We tension each track chain by pushing the nose axle forward with an M8 × 70 bolt. Your part is the fixed abutment that the bolt screws through, one on each side of the hull, so 50 a year.

Take the bolt's axis as datum. It runs fore and aft, level with the axle, 20 mm from the inner face of the hull's 2.5 mm mild steel side. Above it a 20 mm wide steel deck rail lies against that same side, its underside 58.4 mm over the axis. A lock nut, 13 mm across flats, tightens against your rear face.

When the robot reverses hard, the chain pushes the bolt back with up to 1.4 kN. The thin side must not be left to take the bending alone. The hull is welded and then painted, and no tap can reach this place afterwards.

The push acts 20 mm off a 2.5 mm wall, a moment of 28 N m. I therefore carry the lug up to the deck rail, so that it is held along two edges: 69 mm on the side and 20 mm under the rail. Over the long edge, 8 mm of plate sees 28,000 / (69 × 8² / 6) = about 38 MPa.

It is a flat piece of 8 mm mild steel, cut by laser and welded in. The M8 thread runs right through, which gives one diameter of engagement. It is tapped while the lug is loose, and a plug guards it through welding and painting.

Round the bolt the plate reaches 11 mm to the free side and below, enough for the nut's face. From there the free edge slopes back to the width of the rail.

The part in FreeCAD (millimetres):

```python
"""Tension lug. The bolt's axis is z, with the origin at the middle of the plate; x points down and y toward the hull's side."""

import math
import FreeCAD as App
import Part
from FreeCAD import Vector

HULL_HALF = 180
SIDE_T = 2.5
INSIDE_HALF = HULL_HALF - SIDE_T
DECK_Z, DECK_T = 372, 3
DECK_UNDER = DECK_Z - DECK_T
RAIL_W = 20
RAIL_T = 4
RAIL_Y = INSIDE_HALF - RAIL_W / 2
GASKET_T, GASKET_SQUEEZE = 2, 0.4  # under every seam of decks and hood, against rain and splashes; the hull does not wade
RAIL_TOP = DECK_UNDER - GASKET_T + GASKET_SQUEEZE
NOSE_Z = 305
TENSION_Y = RAIL_Y - RAIL_W / 2
TENSION_LUG_T = 8

reach = RAIL_TOP - RAIL_T - NOSE_Z  # up to the deck rail, which takes the bolt's moment off the hull's side
wall = INSIDE_HALF - TENSION_Y
bottom = -TENSION_LUG_T / 2
radius = 4
bend = radius * math.sqrt(0.5)

sides = Part.makePolygon([
    Vector(11, -11 + radius, bottom),
    Vector(11, wall, bottom),
    Vector(-reach, wall, bottom),
    Vector(-reach, 0, bottom),
    Vector(-11, -11, bottom),
    Vector(11 - radius, -11, bottom),
])
corner = Part.Arc(
    Vector(11 - radius, -11, bottom),
    Vector(11 - radius + bend, -11 + radius - bend, bottom),
    Vector(11, -11 + radius, bottom),
).toShape()
lug = Part.Face(Part.Wire(sides.Edges + [corner])).extrude(Vector(0, 0, TENSION_LUG_T))
lug = lug.cut(Part.makeCylinder(8 / 2, TENSION_LUG_T + 2, Vector(0, 0, bottom - 1)))

result = lug
Part.show(result)
```
